We need a short support between the main frame and the table of an industrial sewing machine. Take the top face of the front frame tube as zero. That tube is steel, 50 mm wide from front to back, and runs left to right. The table's supports cross it with their undersides at +50 mm. At four places the support is a steel tube 40 mm wide. At the fifth it is the 4 mm leg of a steel angle.

When somebody leans on the table's front edge, one support can take up to 1,200 N straight down. The joints must not work loose under sewing vibration. The frame stands indoors and is coated as a whole once it is complete. Quantity: five a machine, 1,500 a year.

The job is to fill a 50 mm gap with something that joins firmly to steel above and below. I saw it from S235 box tube of 40 x 50 mm and weld it at both ends.

The 50 mm side matches the frame tube from front to back. The 40 mm side matches the wider supports, so the walls line up. One length serves these four places.

Under the 4 mm angle leg a plain piece falls short. The leg crosses the open end and meets only the edges of the front and rear walls, 4 x 2 mm each. They bear 1,200 N at 75 MPa, but leave only six short welds, four of 2 mm beside the leg and two of 4 mm across its underside, too little to hold against vibration. So I saw the fifth piece to 46 mm and cap it with an S235 plate of 40 x 50 x 4 mm, welded on all round. The leg is then welded to the plate along 50 mm on both sides.

The wall is 2 mm. At the vent hole the section still has about 320 mm², so 1,200 N gives only 4 MPa. Strength doesn't set the wall, and a thicker one would only add mass.

Under a 40 mm tube or the cap, welding closes both ends. A 7 mm hole at mid-height in the rear wall lets the hot air out. Saw cut and hole are the only operations on four of the five, which suits 1,500 a year; the fifth also needs its cap welded on.

The model, in FreeCAD, is the fifth piece; `make_riser()` without a cap gives the other four:

```python
"""Riser."""

import FreeCAD as App
import Part
from FreeCAD import Vector

FRONT = Vector(0, -1, 0)

TUBE = 50
LIGHT_WALL = 2
BEARER_W = 40
CAP_T = 4  # plate on the fifth piece, to weld the angle's leg to


def block(width, depth, height, z=0):
    return Part.makeBox(width, depth, height, Vector(-width / 2, -depth / 2, z))


def rounded_block(width, depth, height, r):
    """A block with its four upright edges rounded."""
    shape = block(width, depth, height)
    upright = [e for e in shape.Edges if e.BoundBox.XLength < 0.01 and e.BoundBox.YLength < 0.01]
    return shape.makeFillet(r, upright)


def box_tube(width, depth, height, wall):
    outer = rounded_block(width, depth, height, wall + 1)
    inner = rounded_block(width - 2 * wall, depth - 2 * wall, height, 1)
    return outer.cut(inner)


def make_riser(cap=0):
    part = box_tube(BEARER_W, TUBE, TUBE - cap, LIGHT_WALL)
    if cap:
        part = part.fuse(block(BEARER_W, TUBE, cap, TUBE - cap)).removeSplitter()
    vent = Part.makeCylinder(7 / 2, LIGHT_WALL, Vector(0, TUBE / 2, TUBE / 2), FRONT)
    return part.cut(vent)


result = make_riser(CAP_T)  # the fifth piece; the other four have no cap
Part.show(result)
```
